Inside a robot's wrist, a mitre gear has to drive a spur gear that turns the tool. One small part carries both ends of that step. Distances are from the mitre gears' common apex, along this part's axis.
- Mitre gear: bore 8, 2 mm key, from 8 to 20 mm, with shims of 8 x 14 mm up to 22 mm.
- Two open ball bearings 12 x 24 x 6: at 22 to 28 and 30 to 36 mm, with a loose 2 mm spacer between their inner rings. They have C3 clearance, and a 2 mm rib of their housing, between the outer rings, takes the thrust either way.
- Spur gear to drive: module 1, 52 teeth, hardened, 40 mm away, from 39 to 48 mm.
- The bearings' housing ends at 38 mm.
- About 1 N m, both ways, up to 6,600 rpm, in grease.
- The mitre gear must stay free of end play.

Forty millimetres at module 1 means 80 teeth in all, so this gear has 28. A separate gear would need its own key and clamp in a room only millimetres long, so gear and shaft are one piece of 16MnCr5, turned and hobbed.

The teeth run from 38.5 to 48.5 mm, half a millimetre past their mate at each end and as much clear of the housing. At 1 N m they carry 1 / 0.014 = 71 N.

One M3 screw in the nose, with an 11 mm washer that laps the gear's 8 mm bore, clamps the whole row: mitre gear, shims, bearing, spacer and bearing, against a 15 mm shoulder at 36 mm. For that, the 12 mm seat starts at 22.5 mm, just inside the first bearing, so the shims press on the ring and not on the shaft.

With spacer and rib both 2 mm, the bearings would keep their own end play, some 0.05 to 0.1 mm, and the mitre gear with them. So the spacer's designer is asked to have each 2 mm spacer ground down by the play measured with it in place, on its own shaft, bearings and housing: to between 1.9 and 1.95 mm. The screw then draws the inner rings together until the play is gone, with the outer rings held apart by the rib. This shaft suits that: the first bearing comes at most 0.1 mm nearer the shoulder, and the 12 mm seat still starts 0.4 mm inside it.

Teeth and bearing seat are case-hardened. The bearing seat and the gear's 7.99 mm seat are ground. The nose stays soft.

The model, in FreeCAD:

```python
"""J6 pinion."""

import math
import FreeCAD as App
import Part
from FreeCAD import Vector

LEAD_IN = 0.5
BEARING_PRESS = 0.01
PITCH = {3: 0.5, 4: 0.7, 5: 0.8, 6: 1, 8: 1.25, 10: 1.5, 12: 1.75, 14: 2, 16: 2}


def tapped(face, m, length):
    depth, core = length + math.ceil(3 * PITCH[m]), m - PITCH[m]
    return turned([(0, face), (m, face), (m, face + length), (core, face + length), (core, face + depth), (0, face + depth)])


def turned(profile):
    """A profile of (diameter, level) revolved about the Z axis."""
    points = [Vector(d / 2, 0, h) for d, h in profile]
    section = Part.Face(Part.makePolygon(points + points[:1]))
    return section.revolve(Vector(0, 0, 0), Vector(0, 0, 1), 360)


KEYS = {2: (1.2, 1), 3: (1.8, 1.4), 5: (3, 2.3), 6: (3.5, 2.8)}  # DIN 6885, by the key's width: depth in the shaft and in the hub


def keyseat(d, width, a, b):
    depth, r = KEYS[width][0], width / 2
    floor = d / 2 - depth
    low_right, high_right = Vector(r, floor, a + r), Vector(r, floor, b - r)
    low_left, high_left = Vector(-r, floor, a + r), Vector(-r, floor, b - r)
    slot = Part.Wire([
        Part.LineSegment(low_right, high_right).toShape(),
        Part.Arc(high_right, Vector(0, floor, b), high_left).toShape(),
        Part.LineSegment(high_left, low_left).toShape(),
        Part.Arc(low_left, Vector(0, floor, a), low_right).toShape(),
    ])
    return Part.Face(slot).extrude(Vector(0, depth, 0))


J6_MODULE = 1
J6_PINION_TEETH = 28
J6_GEAR_X = (39, 48)
SMALL_BEARING, PINION_BEARINGS_X = (12, 24, 6), (22, 30)  # 6901


def tooth_points(module, teeth, backlash):
    """Half of one involute tooth as (radius, angle from its middle), from root to tip."""
    pitch, alpha = module * teeth / 2, math.radians(20)
    base, root, tip = pitch * math.cos(alpha), pitch - 1.25 * module, pitch + module
    half = (math.pi * module / 2 - backlash) / (2 * pitch) + math.tan(alpha) - alpha
    radii = [max(base, root) + (tip - max(base, root)) * k / 3 for k in range(4)]
    flank = [(r, half - math.tan(math.acos(base / r)) + math.acos(base / r)) for r in radii]
    return ([(root, half)] if root < base else []) + flank


def gear_outline(module, teeth, backlash, z):
    """A tooth stands on +x."""
    half, corners = tooth_points(module, teeth, backlash), []
    for k in range(teeth):
        corners += [(r, 2 * math.pi * k / teeth - a) for r, a in half] + [(r, 2 * math.pi * k / teeth + a) for r, a in half[::-1]]
    points = [Vector(r * math.cos(a), r * math.sin(a), z) for r, a in corners]
    return Part.makePolygon(points + points[:1])


def spur(module, teeth, a, b):
    return Part.Face(gear_outline(module, teeth, 0.05 * module, a)).extrude(Vector(0, 0, b - a))


MITRE_BORE = 8
MITRE_FRONT = 8
MITRE_SEAT_D = 7.99
MITRE_KEY = (2, 10.5, 18.5)
PINION_SHOULDERS = (PINION_BEARINGS_X[0] + LEAD_IN, PINION_BEARINGS_X[1] + SMALL_BEARING[2])
SHAFT_NOSE = MITRE_FRONT + 0.5
J6_PINION_SHAFT = [
    (0, SHAFT_NOSE),
    (MITRE_BORE - 1, SHAFT_NOSE),
    (MITRE_SEAT_D, SHAFT_NOSE + LEAD_IN),
    (MITRE_SEAT_D, PINION_SHOULDERS[0]),
    (SMALL_BEARING[0] - 1, PINION_SHOULDERS[0]),
    (SMALL_BEARING[0] + BEARING_PRESS, PINION_SHOULDERS[0] + LEAD_IN),
    (SMALL_BEARING[0] + BEARING_PRESS, PINION_SHOULDERS[1]),
    (15, PINION_SHOULDERS[1]),
    (15, J6_GEAR_X[0] - 0.5),
    (0, J6_GEAR_X[0] - 0.5),
]
J6_PINION_CUTS = [tapped(SHAFT_NOSE, 3, 8), keyseat(MITRE_BORE, *MITRE_KEY)]

pinion = turned(J6_PINION_SHAFT)
pinion = pinion.fuse(spur(J6_MODULE, J6_PINION_TEETH, J6_GEAR_X[0] - 0.5, J6_GEAR_X[1] + 0.5)).removeSplitter()
pinion = pinion.cut(J6_PINION_CUTS)

result = pinion
Part.show(result)
```
